- Job: the upper hull of a toy spacecraft on wheels, pulled off by hand with at most 50 N.
- Datum in mm: ground z = 0, nose y = 0, centreline x = 0.
- Chassis: outline 155 x 86 at z 13.5, with a tongue 1.2 high and 1.2 thick, set in 1.3; in the middle of the tail it rises to 2.3 over a width of 12. Solid 3.2 pegs, 7 long, start at (±17.5, 28, 17), (±31, 81, 17), (±35.5, 144.5, 15).
- Axle seats: journals at z 15 can escape rearward, 3.6 diameter at y 20 and 2 diameter at y 130. The hooks over them end 5.4 outboard of wheels at x 0 and ±26.5; the free ledges run on from there to 6.4.
- Canopy: 4.5 square pegs at y 29 and 85.5.
- Panel carrier: oval legs 7.88 x 12.3 at x ±16, y 136.5, feet at z 27.
- Below it: wheels to z 30, drive case to z 33 as far as y 110.
- A lead enters at the tail seam.
- Load 100 N downward; 50,000 a year; see-through.

Chassis, canopy and panel carrier all plug into this piece, so its fits must spring without undercuts. It is moulded in clear ABS, drawn straight down from the deck.

Six posts take the chassis pegs. Each bore is made of two arcs: it grips the peg by 0.08 mm across the toy and leaves play lengthwise. A slit 3.5 mm deep turns the mouth into two jaws, and the ribs to the wall start above them so that they can spread.

Four 1.5 mm plates reach into the axle seats. Their toes shut the way behind the journals, and their heels stand 0.5 mm above, to help only when a heavy load bends the seats.

The skin is 1.8 mm thick, which leaves 1.4 mm under the canopy's 0.4 mm recess. Oval sockets 7.6 mm deep hold the carrier's legs. A notch of 14 x 2.6 mm in the tail admits the lead and takes a thumbnail. The portholes run out along the draw, so they need no slides.

The part in CadQuery (millimetres):

```python
"""Body."""

import cadquery as cq
from math import atan2, cos, degrees, hypot, pi, radians, sin, sqrt, tan

WALL = 1.6
DRAFT = 1
RIB_DRAFT = 0.5
GRIP = 0.08
LEAD = 0.3  # lead-in chamfer
SLIT = 1  # lets a post's jaws spring
LENGTH, WIDTH = 155, 86
BLUNTNESS = 3.1  # how fast the outline widens from the nose
TAIL_R = 5
SEAM_Z = 13.5
LIP_H, LIP_T, LIP_SET, LIP_PLAY = 1.2, 1.2, 1.3, 0.25  # the chassis's tongue, set in from the outline
NOTCH_W, NOTCH_H = 14, 2.6  # in the body's tail: takes a thumbnail, and lets the panel's lead out
WHEEL_D = 30
AXLE_Z = WHEEL_D / 2
FRONT_Y, REAR_Y, TRACK = 20, 130, 53
AXLE_D = 2
STUB_D = 3.6
AXLE_PLAY = 0.2
STUB_PLAY = 0.3
SLOT_W = 7
SEAT_L = 12
SEAT_SET = 0.2
HOOK_FACE, HOOK_WRAP = 1.7, 35  # a seat's hook over the journal: its width, and the degrees that it reaches past the top
RIB_REACH = 20
BOSSES = [(17.5, 28, 17), (31, 81, 17), (35.5, 144.5, 15)]  # x, y, height of the shoulder
PEG_D = 3.2
PEG_LAND = 3
DECK_H, DECK_PEAK_Y, DECK_DROP = 23.5, 60, 6  # above the seam; the deck falls by DECK_DROP to the tail
DECK_T = 1.8  # thicker than WALL, to leave enough under the canopy's seat
NOSE_RISE = 14  # how fast the deck rises from the nose
FULL_NOSE, FULL_TAIL = 2.5, 4.1  # fullness of the cross-section: 2 is an ellipse
TAIL_LEAN = 6
ROOF_Z = SEAM_Z + DECK_H
POST_D, POST_RIB_T, POST_RIB_Z = 5.6, 1.5, 21
JAW_L, JAW_R = 3.5, 1.8  # a post's mouth is slit into two jaws that spring on the peg: their length and inner radius
KEEPER_T, KEEPER_L, KEEPER_RIB_T, KEEPER_RIB_L = 1.5, 5.5, 1.7, 3  # the keepers that close the axle seats
KEEPER_SET, KEEPER_GAP, RIDE = 0.25, 0.15, 0.5  # their gaps: beside the hook, behind the journal and over it
PORTS, PORT_Y, PORT_PITCH, PORT_Z = 5, 25, 13.5, 26.5  # portholes on each flank
PORT_R, PORT_L, PORT_H = 8, 19, 1  # each is the cap, PORT_H high, of a spindle of this radius and length
BLISTERS = [(19.3, 100), (28.3, 127)]  # x, y
BLISTER_L, BLISTER_R, BLISTER_H = 30, 2.4, 1.3
RECESS, RECESS_GAP = 0.4, 0.9  # the canopy's seat in the deck
GATE_PIP_Y, GATE_PIP_D = 71, 3  # the sprue's mark, under the canopy
LEG_X, LEG_Y = 16, 136.5
WELL_W, WELL_L, WELL_Z, COLLAR_T, COLLAR_Z = 7.8, 12.4, 27, 1.4, 34.6  # oval sockets: size, floor, wall and top
WELL_HOLE = 5  # in each socket's floor
CANOPY_Y = 59.5
CANOPY_L = 79
CANOPY_W = 35
CANOPY_POINT = 0.15  # how much blunter its front and sharper its tail are than an ellipse's
BEAK_Y = 31
BEAK_L = 43
BEAK_W = 11
FINS = [(43.5, 23.2), (56.5, 25.2)]  # y, x of the tip
FIN_L = 19
FIN_W = 5.2
CANOPY_PEGS = [(29, 33.4), (85.5, 34.6)]  # y, and z of the hole's lower edge
SQUARE = 4.5  # side of a peg
SQUARE_PLAY = 0.3
SQUARE_LEAD = 0.4
SIDES = (1, -1)


def level(z):
    return cq.Workplane("XY", origin=(0, 0, z))


def both_sides(left):
    return left.mirror("YZ", union=True)


def hanging(z):
    """A sketch plane that looks down, for what hangs from above; x is mirrored."""
    return cq.Workplane(cq.Plane((0, 0, z), (-1, 0, 0), (0, 0, -1)))


def half_width(y, side=0, nose=0):
    return (WIDTH / 2 - side) * sqrt(1 - ((LENGTH - y) / (LENGTH - nose)) ** BLUNTNESS)


def deck_height(y, inset=0):
    ridge = DECK_H - DECK_DROP * ((y - DECK_PEAK_Y) / (LENGTH - DECK_PEAK_Y)) ** 2
    return (ridge - inset) * sqrt(1 - ((LENGTH - y) / (LENGTH - inset)) ** NOSE_RISE)


def fullness(y):
    return FULL_NOSE + (FULL_TAIL - FULL_NOSE) * y / LENGTH


def deck_z(x, y):
    return SEAM_Z + deck_height(y) * (1 - (abs(x) / half_width(y)) ** fullness(y)) ** (1 / fullness(y))


def flank_x(y, z):
    rise = z - SEAM_Z
    return half_width(y) * (1 - (rise / deck_height(y)) ** fullness(y)) ** (1 / fullness(y)) - rise * tan(radians(DRAFT))


def stations(nose, count):
    """Places along the hull that lie about evenly on its skin: close together at the nose."""
    bend, run = 14, LENGTH - nose
    last = sqrt(run * (run + 2 * bend))
    return [nose + hypot(bend, 1.5 + (last - 1.5) * (k / (count - 1)) ** 1.25) - bend for k in range(count)]


def outline(z, side):
    """The hull's plan at height z, set in at the sides, the nose and the tail."""
    tail, r = LENGTH - side, TAIL_R - side / 2
    flank = [(half_width(y, side, side), y) for y in [*stations(side, 20)[1:-1], tail - r]]
    half = flank[-1][0]
    bend = r * (1 - sqrt(0.5))  # from the corner to the middle of its arc, along x and y
    return (
        level(z)
        .spline([*flank[::-1], (0, side), *[(-x, y) for x, y in flank]])
        .threePointArc((bend - half, tail - bend), (r - half, tail))
        .lineTo(half - r, tail)
        .threePointArc((half - bend, tail - bend), (half, tail - r))
        .close()
    )


def arch(y, half, base, high, full):
    """A cross-section at y that stands on z = base and leans in from there by the draft."""
    steps, lean = 16, min(tan(radians(DRAFT)) * high / half, 0.2)
    points = []
    for k in range(steps + 1):
        c, s = cos(pi * k / steps), abs(sin(pi * k / steps))
        r = (abs(c) ** full + s ** full) ** (-1 / full)
        points.append(cq.Vector(half * r * c * (1 - lean * r * s), y, base + high * r * s))
    ends = [cq.Vector(-lean * half, 0, way * high) * (pi / steps) for way in SIDES]
    bow = cq.Edge.makeSpline(points, tangents=ends, parameters=list(range(steps + 1)), scale=False)
    return cq.Wire.assembleEdges([bow, cq.Edge.makeLine(points[-1], points[0])])


def deck_form(inset=0):
    """The body as a smooth solid on the seam, that much under its skin."""
    rows = [(y, half_width(y, inset, inset), SEAM_Z, deck_height(y, inset), fullness(y)) for y in stations(inset, 26)]
    stern = cq.Plane((0, LENGTH - inset - 0.01, SEAM_Z), (1, 0, 0), (0, cos(radians(TAIL_LEAN)), sin(radians(TAIL_LEAN))))
    return (
        cq.Workplane(obj=cq.Solid.makeLoft([arch(*row) for row in rows]))
        .cut(cq.Workplane(stern).rect(2 * WIDTH, 2 * WIDTH).extrude(WIDTH))
        .faces(">Y")
        .edges(">Z")
        .fillet(TAIL_R - inset)
    )


def pod_rows(length, point=0):
    """Places along an oval pod, with how full it is there; point blunts the front and sharpens the tail."""
    turns = [0.08 + (pi - 0.16) * k / 14 for k in range(15)]
    return [(-length / 2 * cos(t), sin(t) ** (1 - point * cos(t))) for t in turns]


def oval_cone(z0, z1, width, length, draft, x=0, y=0):
    """An oval column that has its size at z0 and widens toward z1 by the draft."""
    grow = 2 * abs(z1 - z0) * tan(radians(draft))
    return (
        cq.Workplane("XY", origin=(x, y, z0))
        .ellipse(width / 2, length / 2)
        .workplane(offset=z1 - z0)
        .ellipse((width + grow) / 2, (length + grow) / 2)
        .loft(ruled=True)
    )


def turned(*points):
    """A round solid about z from its half section (r, z)."""
    return cq.Workplane("XZ").polyline(points).close().revolve(360, (0, 0, 0), (0, 1, 0))


HOOK_OFF = SLOT_W / 2 + SEAT_SET + HOOK_FACE  # from a wheel's middle to the outer face of its seats' hooks
JOURNALS = [(0, FRONT_Y, STUB_D, STUB_PLAY), (TRACK / 2, REAR_Y, AXLE_D, AXLE_PLAY)]  # x and y of the wheel, its journal, the play


def bayonet(journal, play):
    """A journal goes down behind the hook's lip and forward under it: the hook's radius and the way's back wall."""
    r = (journal + play) / 2
    lip = r * sin(radians(HOOK_WRAP))
    return r, lip + 2 * r


def spindle(radius, length):
    """An oval of revolution along y; its seam is underneath."""
    return (
        cq.Workplane("YZ")
        .ellipseArc(length / 2, radius, 180, 360, startAtCurrent=False)
        .close()
        .revolve(360, (0, 0, 0), (1, 0, 0))
    )


def porthole(y):
    """A round lens on the left flank."""
    at = cq.Vector(flank_x(y, PORT_Z), y, PORT_Z)
    along = cq.Vector(flank_x(y + 0.5, PORT_Z) - flank_x(y - 0.5, PORT_Z), 1, 0)
    up = cq.Vector(flank_x(y, PORT_Z + 0.5) - flank_x(y, PORT_Z - 0.5), 0, 1)
    middle = at - along.cross(up).normalized() * (PORT_R - PORT_H)
    return (
        spindle(PORT_R, PORT_L)
        .intersect(cq.Workplane().box(2 * PORT_L, 2 * PORT_L, PORT_L, centered=(True, True, False)))
        # Under its widest line it runs out into the flank along the draw
        .union(oval_cone(0, SEAM_Z + 2 * LIP_H - middle.z, 2 * PORT_R, PORT_L, DRAFT))
        .rotate((0, 0, 0), (0, 0, 1), -degrees(atan2(along.x, along.y)))
        .translate(middle)
    )


def blister(x, y, hollow=False):
    """A slim blister on the left of the deck, or the groove under it that keeps the wall even."""
    sunk, slim = (BLISTER_H + DECK_T / 2 + 0.1, 0.7) if hollow else (0, 1)
    slope = degrees(atan2(deck_z(x, y + 8) - deck_z(x, y - 8), 16))
    return (
        spindle(BLISTER_R * slim, BLISTER_L * slim)
        .rotate((0, 0, 0), (1, 0, 0), slope)
        .translate((x, y, deck_z(x, y) + BLISTER_H - BLISTER_R * slim - sunk))
    )


def canopy_plan():
    """The outline of the canopy's seat."""
    flank = [(CANOPY_W / 2 * full + RECESS_GAP * full, CANOPY_Y + dy * (1 + 2 * RECESS_GAP / CANOPY_L)) for dy, full in pod_rows(CANOPY_L, CANOPY_POINT)[1:-1]]
    end = CANOPY_L / 2 + RECESS_GAP
    points = [(0, CANOPY_Y - end), *flank, (0, CANOPY_Y + end), *[(-x, y) for x, y in flank[::-1]]]
    plan = (
        cq.Sketch()
        .face(cq.Workplane().spline(points, periodic=True, makeWire=True).val())
        .push([(0, BEAK_Y)])
        .ellipse(BEAK_W / 2 + RECESS_GAP, BEAK_L / 2 + RECESS_GAP)
        .reset()
        .push([(side * (tip - FIN_L / 2), y) for y, tip in FINS for side in SIDES])
        .ellipse(FIN_L / 2 + RECESS_GAP, FIN_W / 2 + RECESS_GAP)
        .reset()
        .clean()
    )
    return level(SEAM_Z + 5).placeSketch(plan)


def socket_well(side):
    """A plain oval socket with a flared mouth."""
    neck = COLLAR_Z - LEAD
    draft, flare = 2 * (neck - WELL_Z) * tan(radians(RIB_DRAFT)), 4 * LEAD
    return (
        cq.Workplane("XY", origin=(side * LEG_X, LEG_Y, WELL_Z))
        .ellipse(WELL_W / 2, WELL_L / 2)
        .workplane(offset=neck - WELL_Z)
        .ellipse((WELL_W + draft) / 2, (WELL_L + draft) / 2)
        .workplane(offset=2 * LEAD)
        .ellipse((WELL_W + draft + flare) / 2, (WELL_L + draft + flare) / 2)
        .loft(ruled=True)
    )


def post_bore(depth):
    """From z = 0 upward: a hole of two arcs with a lead-in, slit at its mouth. It grips the peg across the toy and has play along it.."""
    narrow, off = (depth - PEG_LAND) * tan(radians(RIB_DRAFT)), JAW_R - (PEG_D - GRIP) / 2
    arc = turned((0, 0), (JAW_R + 1.5 * LEAD, 0), (JAW_R, 1.5 * LEAD), (JAW_R, PEG_LAND), (JAW_R - narrow, depth), (0, depth))
    return (
        arc.translate((off, 0, 0))
        .intersect(arc.rotate((0, 0, 0), (0, 0, 1), 180).translate((-off, 0, 0)))
        .union(cq.Workplane().rect(SLIT + 0.1, 2 * POST_D).extrude(JAW_L, taper=RIB_DRAFT))
    )


KEEPER_OFF = HOOK_OFF + KEEPER_SET + KEEPER_T / 2  # from a wheel's middle to its keepers


def keeper(journal, play):
    """A plate in a seat's cradle. Its toe shuts the way behind the journal; its heel meets the journal only when a heavy load bends the hook."""
    r, back = bayonet(journal, play)
    front, toe, rear, heel = KEEPER_GAP - r, journal / 2 + KEEPER_GAP, back - KEEPER_GAP, AXLE_Z + journal / 2 + RIDE
    tip, bar, half = AXLE_Z - 0.6, min(front - 0.1, rear - KEEPER_L), KEEPER_T / 2
    lean = (ROOF_Z - tip) * tan(radians(RIB_DRAFT))
    plate = (
        cq.Workplane("YZ", origin=(-KEEPER_T, 0, 0))
        .polyline([(bar - lean, ROOF_Z), (bar, POST_RIB_Z), (front - 0.05, POST_RIB_Z - 0.5), (front, heel), (toe, heel), (toe, tip + LEAD),
                   (toe + LEAD, tip), (rear - 0.7, tip), (rear, tip + 0.7), (rear + lean, ROOF_Z)])
        .close()
        .extrude(2 * KEEPER_T)
    )
    wedge = (
        cq.Workplane("XZ", origin=(0, SEAT_L, 0))
        .polyline([(-half, tip), (half, tip), (half + lean, ROOF_Z), (-half - lean, ROOF_Z)])
        .close()
        .extrude(2 * SEAT_L)
    )
    return plate.intersect(wedge)


def square_hole(y, edge):
    """For a peg of the canopy, with a lead-in that follows the deck's slope."""
    width, length = SQUARE - GRIP, SQUARE + SQUARE_PLAY
    slope = degrees(atan2(deck_z(0, y + 2) - deck_z(0, y - 2), 4))
    mouth = (
        level(-LEAD - SQUARE_LEAD)
        .rect(width - 2 * LEAD, length - 2 * LEAD)
        .workplane(offset=LEAD + 2 * SQUARE_LEAD)
        .rect(width + 4 * SQUARE_LEAD, length + 4 * SQUARE_LEAD)
        .loft(ruled=True)
        .rotate((0, 0, 0), (1, 0, 0), slope)
        .translate((0, y, deck_z(0, y) - RECESS))
    )
    return mouth.union(level(edge - 1).center(0, y).rect(width, length).extrude(ROOF_Z - edge + 1))


def tail_notch():
    return (
        cq.Workplane("XZ", origin=(0, LENGTH + 1, SEAM_Z))
        .rect(NOTCH_W, 2 * NOTCH_H)
        .extrude(2 * (LIP_SET + LIP_T))
        .edges("|Y")
        .fillet(1)
    )


inner = cq.Workplane()
for x, y, top in BOSSES:
    r = POST_D / 2
    post = turned((0, top), (r, top), (r + (ROOF_Z - top) * tan(radians(RIB_DRAFT)), ROOF_Z), (0, ROOF_Z))
    for side in SIDES:
        inner = inner.union(post.translate((side * x, y, 0)))
for x, y, journal, play in JOURNALS:
    inner = inner.union(both_sides(keeper(journal, play).translate((x + KEEPER_OFF, y, 0))))
# Ribs from the posts and the rear keepers to the wall, and short ones on the front keepers
inner = inner.union(
    hanging(ROOF_Z)
    .pushPoints([(side * (x + RIB_REACH / 2), y) for x, y, _ in BOSSES for side in SIDES])
    .rect(RIB_REACH, POST_RIB_T)
    .pushPoints([(side * (TRACK / 2 + KEEPER_OFF + RIB_REACH / 2), REAR_Y) for side in SIDES])
    .rect(RIB_REACH, KEEPER_RIB_T)
    .pushPoints([(side * (KEEPER_OFF + KEEPER_RIB_L / 2), FRONT_Y) for side in SIDES])
    .rect(KEEPER_RIB_L, KEEPER_RIB_T)
    .extrude(ROOF_Z - POST_RIB_Z, taper=RIB_DRAFT)
)
# a web over the front wheel joins its two keepers
inner = inner.union(
    hanging(ROOF_Z).center(0, FRONT_Y).rect(2 * KEEPER_OFF, POST_RIB_T).extrude(ROOF_Z - WHEEL_D - 1, taper=RIB_DRAFT)
)
for x, y, top in BOSSES:
    for side in SIDES:
        inner = inner.cut(post_bore(ROOF_Z - top).translate((side * x, y, top)))
for y, edge in CANOPY_PEGS:  # a flat pad under each square hole gives the peg a longer grip
    inner = inner.union(
        level(edge).center(0, y).rect(SQUARE + 2.2, SQUARE + 2.2).extrude(DECK_T).edges("|Z").fillet(1)
    )
for side in SIDES:
    inner = inner.union(
        oval_cone(WELL_Z - WALL, ROOF_Z, WELL_W + 2 * COLLAR_T - 0.3, WELL_L + 2 * COLLAR_T - 0.3, DRAFT, side * LEG_X, LEG_Y)
    )
inner = inner.intersect(deck_form(1))

collars = (
    level(WELL_Z)
    .pushPoints([(side * LEG_X, LEG_Y) for side in SIDES])
    .ellipse(WELL_W / 2 + COLLAR_T, WELL_L / 2 + COLLAR_T)
    .extrude(COLLAR_Z - WELL_Z)
    .edges(">Z")
    .fillet(0.5)
)

recess = canopy_plan().extrude(DECK_H).cut(deck_form(RECESS))

body = deck_form()
ports = [porthole(PORT_Y + k * PORT_PITCH) for k in range(PORTS)]
for lump in ports + [blister(x, y) for x, y in BLISTERS]:
    body = body.union(both_sides(lump))
body = body.union(collars).cut(recess)
body = body.union(level(ROOF_Z - 1).center(0, GATE_PIP_Y).circle(GATE_PIP_D / 2).extrude(1))
body = body.cut(deck_form(DECK_T))
for x, y in BLISTERS:
    body = body.cut(both_sides(blister(x, y, hollow=True)))
body = body.cut(outline(SEAM_Z, LIP_SET - LIP_PLAY).extrude(LIP_H + LIP_PLAY))
body = body.cut(tail_notch())
body = body.union(inner)
for side in SIDES:
    body = body.cut(socket_well(side))
for y, edge in CANOPY_PEGS:
    body = body.cut(square_hole(y, edge))
body = body.cut(
    level(WELL_Z - WALL)
    .pushPoints([(side * LEG_X, LEG_Y) for side in SIDES])
    .rect(WELL_HOLE, WELL_HOLE + 1)
    .extrude(WALL)
    .edges("|Z")
    .fillet(1)
)

result = body
```
